Job: carry the left end of a robot's cross beam above its console, and lead cables up to it. 300 a year.

Heights are from the console's top, depths from the plane under the beam's cover. The beam ends 25 inside the console's side.

- **Console:** M6 screws from below at depths 6, 36 and 69.5, mid-width; 4 mm dowels at depths 4.5 and 71.5, 19 out from the beam's end; cable opening 14 × 22 at depth 52. It bears the foot only from 8 to 23 out from the beam's end; further in it is 1.5 lower, for the deck.
- **Beam:** 88 high, centred at 284, rear at depth 76. M5 threads at heights 248.5 and 319.5, depths 36 and 69.5; dowels at 245 and 323, depth 52.5.
- **Cover:** M3 at 270 and 298, 17 out.
- **Bumpers:** M4 at 260 and 308, depth 7.5.
- **Belt tension screw:** M4 at 284, depth 19.5, turned from outside.
- **Air box, outside:** M5 at 158, depth 36, and at 306, depth 69.5.
- **Cap, on top:** M3 at depths 36 and 69.5, mid-width.

Cables leave for beam and air box above 230. A carriage crash pushes about 1,700 N sideways at 284.

A hollow 6063 extrusion gives the post and its cable duct in one piece: 25 × 76, cut to 328. Two cells, 15 wide with 5 mm side walls, leave solid metal at the front, middle and rear, where the M6, M5 and bumper threads fall. The rear cell, 22 deep, stands over the console's opening and is the duct. Milled windows lead from it into the beam and the air box.

Beam screws are counterbored 5 deep, so the air box lies flat. The tension screw bears on the inner wall, and a 14 mm hole in the outer wall lets the key in.

In a crash, 1,700 N × 284 is 483 N m. Over a section modulus of about 7,000 mm³ that is 69 MPa, even as a free cantilever. The foot is narrow, and the console bears it only from 8 to 23 out, so the three M6 screws stand 10.5 from the outer edge of that seat and 4.5 from the inner one. The beam ties both uprights, but the far one leans inward, onto the short side, and is counted as hinged. The struck one then takes four fifths, 1,360 N, and bends in an S over the 240 below the beam: 1,360 N × 120 is 163 N m at its foot. Its screws, 10.5 from the edge, take about 5.2 kN each, so they must be fully tightened.

The model, in FreeCAD:

```python
"""Left upright. x = 0 is its mid-width, 12.5 out from the beam's end, and -x points outward; y is the depth and z the height."""

import math
import FreeCAD as App
import Part
from FreeCAD import Vector


def pm(*sizes):
    """Each size to both sides of the middle."""
    return [side * size for size in sizes for side in (-1, 1)]


def grid(first, second):
    return [(a, b) for a in first for b in second]


def shifted(pattern, a, b=0):
    return [(p + a, q + b) for p, q in pattern]


PITCH = {2.5: 0.45, 3: 0.5, 4: 0.7, 5: 0.8, 6: 1, 8: 1.25}
CLEAR = {2.5: 2.9, 3: 3.4, 4: 4.5, 5: 5.5, 6: 6.6, 8: 9}
SINK = {3: 6, 4: 7.5, 5: 9}  # counterbores
DOWEL_D = 4
DOWEL_SUNK = 5.5
SLIP = 0.04
LINE_R = 0.4  # of the fine lines along the extrusions
WIDTH = 650
DECK_Z = 132
INNER = 300
BLOCK_TOP = 13
BELT_W = 15
BUMPER_STUD = 6
BUMPER_V = pm(24)
X_TOP = 26
UPRIGHT_Y, UPRIGHT, UPRIGHT_WALL = 330, (25, 76, 328), 5
UPRIGHT_X = INNER + UPRIGHT[0] / 2
UPRIGHT_CELLS, UPRIGHT_BOLTS = [(12, 31), (41, 63)], [6, 36, 69.5]  # from the front face
UPRIGHT_DOWELS = grid([6.5], [4.5, 71.5])  # outward of its middle, and from the front face
UPRIGHT_LINES = grid(pm(7.5), [0, UPRIGHT[1]]) + grid(pm(UPRIGHT[0] / 2), [15, UPRIGHT[1] - 15])
DUCT_W, DUCT_Y = UPRIGHT_CELLS[1][1] - UPRIGHT_CELLS[1][0], UPRIGHT_Y + sum(UPRIGHT_CELLS[1]) / 2
BEAM_WINDOW, AIR_WINDOW = (395, 448), (365, 448)  # heights of the cable ways, like BEAM_Z from the bench; the console's top is at DECK_Z
KEY_HOLE = 14  # a ball-end key reaches the X belt's tension screw through the air box, with its lid off
BEAM_Z = 416
COVER_LOW = 27
COVER_SCREW_V = pm(14)
X_COVER_SCREWS = pm(317)
BEAM_PORTS = grid(pm(35.5), [COVER_LOW - y for y in UPRIGHT_BOLTS[1:]])
BEAM_DOWELS = grid(pm(39), [-25.5])
AIR_AT = (-WIDTH / 2, UPRIGHT_Y, 278)
AIR_SCREWS = [(UPRIGHT_BOLTS[1], 12), (UPRIGHT_BOLTS[2], 160)]
WAY = {"+X": (1, 0, 0), "-X": (-1, 0, 0), "+Y": (0, 1, 0), "-Y": (0, -1, 0), "+Z": (0, 0, 1), "-Z": (0, 0, -1)}


def on(face, level, pattern=((0, 0),)):
    """Places on the face that looks that way, each with its z out of the face."""
    point = {"X": lambda a, b: (level, a, b), "Y": lambda a, b: (a, level, b), "Z": lambda a, b: (a, b, level)}[face[1]]
    out = Vector(*WAY[face])
    across = Vector(0, 1, 0) if face[1] == "X" else Vector(1, 0, 0)
    turn = App.Rotation(across, out.cross(across), out, "ZXY")
    return [App.Placement(Vector(*point(a, b)), turn) for a, b in pattern]


def drilled(part, places, d, depth):
    for place in places:
        drill = Part.makeCylinder(d / 2, depth, Vector(0, 0, -depth))
        part = part.cut(drill.transformed(place.toMatrix()))
    return part


def tapped(part, places, m, depth):
    """A blind thread, with its core hole three pitches deeper."""
    part = drilled(part, places, m - PITCH[m], depth + 3 * PITCH[m])
    return drilled(part, places, m, depth)


def tapped_through(part, places, m, depth):
    return drilled(part, places, m, depth)


def counterbored(part, places, m, sink, depth):
    part = drilled(part, places, CLEAR[m], depth)
    return drilled(part, places, SINK[m], sink)


def dowel_seats(part, places, fit):
    """Reamed and blind: with SLIP as its fit, the upright is set on its dowels."""
    return drilled(part, places, DOWEL_D + fit, DOWEL_SUNK)


def rounded_block(width, depth, height, radius):
    """Centred on the z axis and standing on z = 0, with its upright edges rounded."""
    block = Part.makeBox(width, depth, height, Vector(-width / 2, -depth / 2, 0))
    return block.makeFillet(radius, [e for e in block.Edges if e.BoundBox.ZLength > height / 2])


def window(part, places, size, radius, depth):
    for place in places:
        opening = rounded_block(*size, depth, radius).translated(Vector(0, 0, -depth))
        part = part.cut(opening.transformed(place.toMatrix()))
    return part


def fine_lines(part, pattern):
    """Cuts into an extrusion the half-round lines that run along its faces."""
    _, depth, height = UPRIGHT
    for x, y in pattern:
        # the cylinder's seam points away from the middle, clear of the material
        turn = App.Rotation(Vector(0, 0, 1), math.degrees(math.atan2(y - depth / 2, x)))
        line = Part.makeCylinder(LINE_R, height)
        part = part.cut(line.transformed(App.Placement(Vector(x, y, 0), turn).toMatrix()))
    return part


def bumper_places(top):
    return grid(BUMPER_V, [(BLOCK_TOP + top) / 2])


def upright_extrusion():
    width, depth, height = UPRIGHT
    part = rounded_block(width, depth, height, 1).translated(Vector(0, depth / 2, 0))
    part = fine_lines(part, UPRIGHT_LINES)
    for front, back in UPRIGHT_CELLS:  # the rear cell is the cable duct
        cell = rounded_block(width - 2 * UPRIGHT_WALL, back - front, height, 1.5)
        part = part.cut(cell.translated(Vector(0, (front + back) / 2, 0)))
    return part


def on_upright(pattern):
    """Places across the X axis as (y, z) on an upright."""
    return [(COVER_LOW - w, BEAM_Z + v - DECK_Z) for v, w in pattern]


def upright_features(side):
    width, _, height = UPRIGHT
    outside, inside = ("+X", "-X")[::side]
    part = upright_extrusion()
    part = tapped(part, on("-Z", 0, grid([0], UPRIGHT_BOLTS)), 6, 14)
    part = tapped_through(part, on("+Z", height, grid([0], UPRIGHT_BOLTS[1:])), 3, height - on_upright(BEAM_PORTS)[-1][1])
    part = counterbored(part, on(outside, side * width / 2, on_upright(BEAM_PORTS)), 5, 5, width)
    part = dowel_seats(part, on("-Z", 0, [(side * x, y) for x, y in UPRIGHT_DOWELS]), SLIP)
    part = drilled(part, on(inside, -side * width / 2, on_upright(BEAM_DOWELS)), DOWEL_D + SLIP, UPRIGHT_WALL)
    part = tapped(part, on(inside, -side * width / 2, on_upright(bumper_places(X_TOP))), 4, BUMPER_STUD + 1.5)
    return tapped(part, on("-Y", 0, grid([side * (X_COVER_SCREWS[1] - UPRIGHT_X)], [BEAM_Z + v - DECK_Z for v in COVER_SCREW_V])), 3, 7.5)


def upright_windows():
    """The cables' ways from the duct into the beam and the air box, by the side that each faces."""
    half = UPRIGHT[0] / 2
    return {face: (on(face, level, [(DUCT_Y - UPRIGHT_Y, (low + high) / 2 - DECK_Z)]), (DUCT_W, high - low), 4.5, UPRIGHT_WALL + 1.5)
            for face, level, (low, high) in (("+X", half, BEAM_WINDOW), ("-X", -half, AIR_WINDOW))}


def key_hole():
    return on("-X", -UPRIGHT[0] / 2, on_upright([(0, BELT_W / 2)]))


half = UPRIGHT[0] / 2
upright = upright_features(-1)
for opening in upright_windows().values():
    upright = window(upright, *opening)
upright = drilled(upright, on("+X", half, on_upright([(0, BELT_W / 2)])), CLEAR[4], UPRIGHT_WALL)  # the X belt's tension screw
upright = drilled(upright, key_hole(), KEY_HOLE, UPRIGHT_WALL + 1.5)
upright = tapped(upright, on("-X", -half, shifted(AIR_SCREWS, 0, AIR_AT[2] - DECK_Z)), 5, 10)

result = upright.removeSplitter()
Part.show(result)
```
